Crews open this door to change a drone's batteries, so it swings 90° on two hinges at its left and shuts with a toggle catch at its right. Seen from outside, with the floor's top and the box's middle as datum, the hinge pins stand 96.75 mm to the left, with M2 holes 6.1 mm right of them at heights of 33, 49, 92 and 108 mm; the catch's M2.5 screws lie 71 and 81.5 mm to the right at 41 mm, and must allow 1 mm of adjustment each way. The box is 120 mm high, the jamb that the door shuts against begins 96.9 mm to the right, a catch plate begins 100.3 mm to the right, and the free corner can sink 0.8 mm under load. Make 200 a year, as light as possible, without carbon fibre.

A light flat door is routed from 1.5 mm phenolic laminate. The hinges and catch bolt straight through it.

Its left edge lies on the line of the hinge pins. The right edge is 98.5 mm from the middle, which laps the jamb by 1.6 mm and leaves 1.8 mm before the catch plate. The top is level with the box at 120 mm. The bottom edge stands 1.5 mm above the floor, so 0.7 mm remains when the free corner has sunk by 0.8 mm and the door doesn't scrape.

The hinges get plain 2.3 mm holes, since they fix the door's place. The catch gets two slots, 2.7 mm wide, that let its base move 1 mm each way. The catch's pull can then be set after assembly. Corners are rounded to 1 mm for the hand.

CAD program (build123d, mm):

```python
"""Box front. The door, from outside, with y = 0 on the floor."""

from build123d import *

M2_CLEAR = 2.3
M2_5_CLEAR = 2.7
PANEL_T = 1.5
BOX_W = 200
BOX_H = 120
KNUCKLE_D = 3.5
LEAF_HOLES = [(6.1, y) for y in (-8, 8)]
DOOR_HINGE_ZS = (41, 100)  # above the floor
DOOR_PIN_Y = BOX_W / 2 - PANEL_T - KNUCKLE_D / 2
DOOR_EDGE = 98.5
DOOR_GAP = 1.5
CATCH_AT = (88, DOOR_HINGE_ZS[0])  # the lever's pivot on the door
CATCH_HOLES = (-6.5, -17)
CATCH_SET = 1  # each way, in the door's slots under the catch's base
DOOR_HINGE_HOLES = [(x - DOOR_PIN_Y, z + y) for z in DOOR_HINGE_ZS for x, y in LEAF_HOLES]


def slab(x0, x1, y0, y1, radius=0):
    """A rectangle by its sides."""
    with BuildSketch() as sketch:
        with Locations(((x0 + x1) / 2, (y0 + y1) / 2)):
            Rectangle(x1 - x0, y1 - y0)
        if radius:
            fillet(sketch.vertices(), radius)
    return sketch.sketch


with BuildPart() as front:
    with BuildSketch():
        add(slab(-DOOR_PIN_Y, DOOR_EDGE, DOOR_GAP, BOX_H, 1))
        with Locations(*DOOR_HINGE_HOLES):
            Circle(M2_CLEAR / 2, mode=Mode.SUBTRACT)
        with Locations(CATCH_AT), Locations(*[(x, 0) for x in CATCH_HOLES]):
            SlotCenterToCenter(2 * CATCH_SET, M2_5_CLEAR, mode=Mode.SUBTRACT)
    extrude(amount=PANEL_T)

result = front.part
```
